Between the cheeks of a robot's wrist swings a housing that carries the tool's turning reducer and encloses, in oil, a pair of mitre gears meeting at the wrist centre. From that centre, with y along the swing axis and z up, the slot is 116 mm wide and 92 mm deep in radius; on the right the driving reducer's carrier, 94 mm across, bears at y 48 with six M8 bolts of class 12.9 on a 72 mm circle (three pairs 120° apart, one of them centred at the top, with 24° between the bolts of a pair), on the left a trunnion with a 44 mm pilot bears at y −56 with six M5 screws on 55 mm, and below, the turning reducer seats at z −56 with an 88 mm body and six M6 screws on 100 mm. The drive peaks at 500 N m, the gears need these faces held closely, and 300 housings are needed a year.

Three bearing faces must keep their places round one pair of mitre gears, so they belong in one stiff piece. I choose ductile iron, sand cast on its side, with one core for the gear room.

The outside is a drum 112 mm wide and 86 mm in radius. It clears the slot by 2 mm on each side and by 6 mm at the root. Its middle is waisted to 78 mm radius over 48 mm of width, and the bottom is cut flat for the turning reducer.

The drive torque enters through the six M8 bolts. At 500 N m each has to hold 500 / 0.036 / 6 = 2.3 kN by friction. With 28 kN of preload and a friction of 0.15 it holds 4.2 kN. An inner boss gives these bolts 16 mm of thread.

Registers for carrier, trunnion pilot and reducer are bored into the casting, so that screws only clamp and don't locate. An M12 oil plug sits in the waist at the top, below the drum's rim and so safe in the slot.

The model, in CadQuery:

```python
"""Tilt housing."""

import math
import cadquery as cq

X, Y, Z = cq.Vector(1, 0, 0), cq.Vector(0, 1, 0), cq.Vector(0, 0, 1)
ZERO = cq.Vector(0, 0, 0)
STOCK = 3  # in the cast bores; the sides and the bottom carry 2
LEAD_IN, REAM_SHORT = 0.5, 0.5
PITCH = {5: 0.8, 6: 1, 8: 1.25, 12: 1.75}
GAUGE = (6, 6)  # each axis has a pair of reamed seats that stand in line at its zero, for the pins of the calibration gauge

BEND_CARRIER, BEND_BOLT_CIRCLE = 94, 72
BEND_BOLT_ANGLES = [pair + aside for pair in (30, 150, 270) for aside in (-12, 12)]
TURN_FLANGE, TURN_FAR, TURN_BODY = 110, 28, 88
TURN_CASE_CIRCLE, TURN_CASE_SCREWS = 100, 6

TILT_RADIUS, TILT_WAIST, TILT_HALF = 86, (78, 24), 56
TILT_PLUG = Z * (TILT_WAIST[0] - 2)
BEND_FACE, TURN_FACE = 48, -84  # of the reducers' carriers
TURN_SEAT = TURN_FACE + TURN_FAR
TRUNNION_PILOT = 44
TRUNNION_CIRCLE = 55


def outline(corners, plane):
    """A closed wire through corners (u, v), rounded where one is given as (u, v, radius); the first is sharp."""
    spots = [cq.Vector(c[0], c[1]) for c in corners]
    path = cq.Workplane(plane).moveTo(*corners[0])
    for k in range(1, len(corners)):
        corner, spot = corners[k], spots[k]
        if len(corner) == 2:
            path = path.lineTo(*corner)
            continue
        back, on = (spots[k - 1] - spot).normalized(), (spots[(k + 1) % len(spots)] - spot).normalized()
        half = back.getAngle(on) / 2
        leg = corner[2] / math.tan(half)
        start, end = spot + back * leg, spot + on * leg
        middle = spot + (back + on).normalized() * (corner[2] * (1 / math.sin(half) - 1))
        path = path.lineTo(start.x, start.y).threePointArc((middle.x, middle.y), (end.x, end.y))
    return path.close()


def turned(profile, spot=ZERO, up=Z):
    """A profile of corners (radius, height) revolved about the line through spot."""
    side = Y if abs(up.x) > 0.99 else X
    return outline(profile, cq.Plane(spot, side, side.cross(up))).revolve(360, (0, 0, 0), (0, 1, 0))


def boss(d, deep, spot, up, slope=0.08, edge=2):
    """A round boss with draft, whose top is at spot."""
    return turned([(0, -deep), (d / 2 + slope * deep, -deep), (d / 2, 0, edge), (0, 0)], spot, up)


def below(height):
    return cq.Workplane("XY", origin=(0, 0, height)).rect(200, 200).extrude(-100)


def register(d, high, spot, up):
    """A round pocket with a lead-in at its mouth."""
    r = d / 2
    return turned([(0, 0), (r, 0), (r, high - LEAD_IN), (r + LEAD_IN, high), (0, high)], spot, up)


def reamed_hole(d, depth, spot, up):
    """A reamed hole is drilled under size, and the reamer stops short of the drill's cone."""
    r, core = d / 2, (d - 0.2) / 2
    return turned(
        [(0, -depth - 0.6 * core), (core, -depth), (core, REAM_SHORT - depth), (r, REAM_SHORT - depth), (r, 1), (0, 1)],
        spot, up)


def threads(places, d, depth):
    """Tapped holes, drilled two pitches deeper than their thread."""
    r, core, drilled = d / 2, (d - PITCH[d]) / 2, depth + 2 * PITCH[d]
    hole = turned(
        [(0, -drilled - 0.6 * core), (core, -drilled), (core, -depth), (r, -depth), (r, 1), (0, 1)]).val()
    return places.eachpoint(lambda place: hole.moved(place), True)


# A drum, flush with the cheeks and waisted in the middle, with a flat below for the turn reducer
(waist, half), wide = TILT_WAIST, TILT_HALF + 2
right = [(waist, half, 2), (TILT_RADIUS, half + 2, 2), (TILT_RADIUS - 0.8, wide), (0, wide)]
skin = (
    turned([*((r, -y, *rest) for r, y, *rest in right[::-1]), *right], ZERO, Y)
    .cut(below(TURN_SEAT - 2))
    .union(cq.Workplane("XY", origin=(0, 0, TURN_SEAT - 2)).circle((TURN_FLANGE + 3) / 2).extrude(12))
)

# The room of the mitre gears, with a boss for the bend reducer's bolts and one for the trunnion
right = [(0, 41), (24, 41, 3), (26, 32, 2), (46, 32, 2), (48, 41), (54, 42, 3), (55, 49, 2), (79, 49, 4), (79, 33, 3), (71, 30, 3)]
left = [(71, -30, 3), (79, -33, 3), (79, -49, 4), (37, -49, 2), (35, -43, 2), (0, -43)]
core = (
    turned(right + left, ZERO, Y)
    .cut(below(TURN_SEAT + 16))
    .cut(boss(24, 12, TILT_PLUG - Z * 11, -Z))
    .cut(boss(16, 12, cq.Vector(13 - TILT_RADIUS, -42, 0), X))
    .union(cq.Workplane("XY", origin=(0, 0, -32)).circle(TURN_BODY / 2 - STOCK).extrude(TURN_SEAT - 30 + 32))
    .union(cq.Workplane("XZ").circle(TRUNNION_PILOT / 2 - STOCK).extrude(TILT_HALF + 24))
)

housing = skin.cut(core)

# side faces
housing = (
    housing
    .cut(cq.Workplane("XZ", origin=(0, TILT_HALF, 0)).circle(TILT_RADIUS + 2).extrude(-5))
    .cut(cq.Workplane("XZ", origin=(0, -TILT_HALF, 0)).circle(TILT_RADIUS + 2).extrude(5))
)

# carrier register and threads
carrier_bolts = cq.Workplane(cq.Plane((0, BEND_FACE, 0), (1, 0, 0), (0, 1, 0))).pushPoints([
    (BEND_BOLT_CIRCLE / 2 * math.cos(math.radians(angle)), BEND_BOLT_CIRCLE / 2 * math.sin(math.radians(angle)))
    for angle in BEND_BOLT_ANGLES
])
housing = (
    housing
    .cut(register(BEND_CARRIER, TILT_HALF - BEND_FACE, Y * BEND_FACE, Y))
    .cut(threads(carrier_bolts, 8, 19))
)

# trunnion register and threads
trunnion_ring = cq.Workplane("XZ", origin=(0, -TILT_HALF, 0)).polarArray(TRUNNION_CIRCLE / 2, 0, 360, 6)
housing = (
    housing
    .cut(register(TRUNNION_PILOT, TILT_HALF - 42, Y * -42, -Y))
    .cut(threads(trunnion_ring, 5, 15))
)

# turn reducer face, register and threads
gearbox_ring = (
    cq.Workplane(cq.Plane((0, 0, TURN_SEAT), (1, 0, 0), (0, 0, -1)))
    .polarArray(TURN_CASE_CIRCLE / 2, 0, 360, TURN_CASE_SCREWS)
)
housing = (
    housing
    .cut(cq.Workplane("XY", origin=(0, 0, TURN_SEAT)).rect(144, 130).extrude(-4))
    .cut(register(TURN_BODY, 27, Z * (TURN_SEAT + 27), -Z))
    .cut(threads(gearbox_ring, 6, 11))
)

# oil plug seat and thread
plug = cq.Workplane("XY", origin=TILT_PLUG.toTuple())
housing = (
    housing
    .cut(plug.circle(24 / 2).extrude(4))
    .cut(threads(plug.pushPoints([(0, 0)]), 12, 15))
)

# seat for the zero gauge
housing = housing.cut(reamed_hole(*GAUGE, cq.Vector(0.4 - TILT_RADIUS, -42, 0), -X))

result = housing
```
